- A robot's arm cables, a bundle 17 mm thick, leave sockets in its tail and climb to the arm. This part holds them to the body, so that a snag never pulls on the plugs.
- Datum: top face of the body's roof plate, directly under the clip's screw.
- Below: the roof plate, 6 mm aluminium 5052, flat. Its rear edge is 18.5 mm behind the datum.
- Above: a rubber-lined P-clip, 15 mm wide, with a 2 mm tab. Its M6 × 12 screw lies across the robot, 49.8 mm above the plate. The clip must be free to tilt 41° to follow the cables.
- Load: a snagged bundle, taken as 200 N in any direction at the screw.
- Outdoors, rain and salt.
- 40 a year.

A flat upright plate does this: the clip lies against its side and can be set to any tilt before the screw is tightened.

I cut it from 10 mm aluminium 5052-H32, the same alloy as the roof, and weld it on. The thickness comes from the screw. Of its 12 mm, the tab takes 2, and the other 10 fill an M6 thread tapped right through, with no loose nut.

The foot is 26 mm long, so it ends 5.5 mm short of the roof's rear edge and leaves room for the weld. From there the sides taper to a round head of 9 mm radius about the screw, which leaves 6 mm of metal round the thread.

The worst pull is sideways, across the plate: 200 N × 49.8 mm / 433 mm³ = 23 MPa at the foot. That is low even for aluminium softened by welding.

The part in FreeCAD (millimetres):

```python
"""Loom post. The origin is on the screw's axis, with Y up and Z across the robot: the roof plate's top is at Y = -49.8, and the clip lies on the face at Z = 10."""

from math import acos, atan2, cos, hypot, radians, sin
import FreeCAD as App
import Part
from FreeCAD import Vector

BOX_Z = 438
RIM_T = 6
TOP_Z = BOX_Z + RIM_T
LOOM_AT, LOOM_RISE, LOOM_POST_T = (85, 556, 507), 41, 10  # where the hull holds the arm's cables
LOOM_CLAMP = (17, 2.5, 15, 6)  # bore, wall, width and screw of a P-clip


def clip_eye(bore, wall, width, screw):
    return 0, bore / 2 + wall + screw + 0.5, bore / 2 + wall


# The screw is below the cables, square to their rise
LOOM_SCREW_Z = LOOM_AT[2] - clip_eye(*LOOM_CLAMP)[1] * cos(radians(LOOM_RISE))
base = 26
height = LOOM_SCREW_Z - TOP_Z
head = 9
hole = LOOM_CLAMP[3]
thickness = LOOM_POST_T
heel = 0


def tangent_point(x):
    """Where the side that rises from (x, -height) touches the round head."""
    angle = acos(head / hypot(x, height)) - atan2(height, x)
    return Vector(head * cos(angle), head * sin(angle), 0)


toe = tangent_point(base / 2)
back = tangent_point(base / 2 + heel)
back.x = -back.x

sides = Part.makePolygon([back, Vector(-base / 2 - heel, -height, 0), Vector(base / 2, -height, 0), toe])
arc = Part.Arc(toe, Vector(0, head, 0), back).toShape()
profile = Part.Face(Part.Wire(sides.Edges + [arc]))

lug = profile.extrude(Vector(0, 0, thickness))
lug = lug.cut(Part.makeCylinder(hole / 2, thickness))

result = lug
Part.show(result)
```
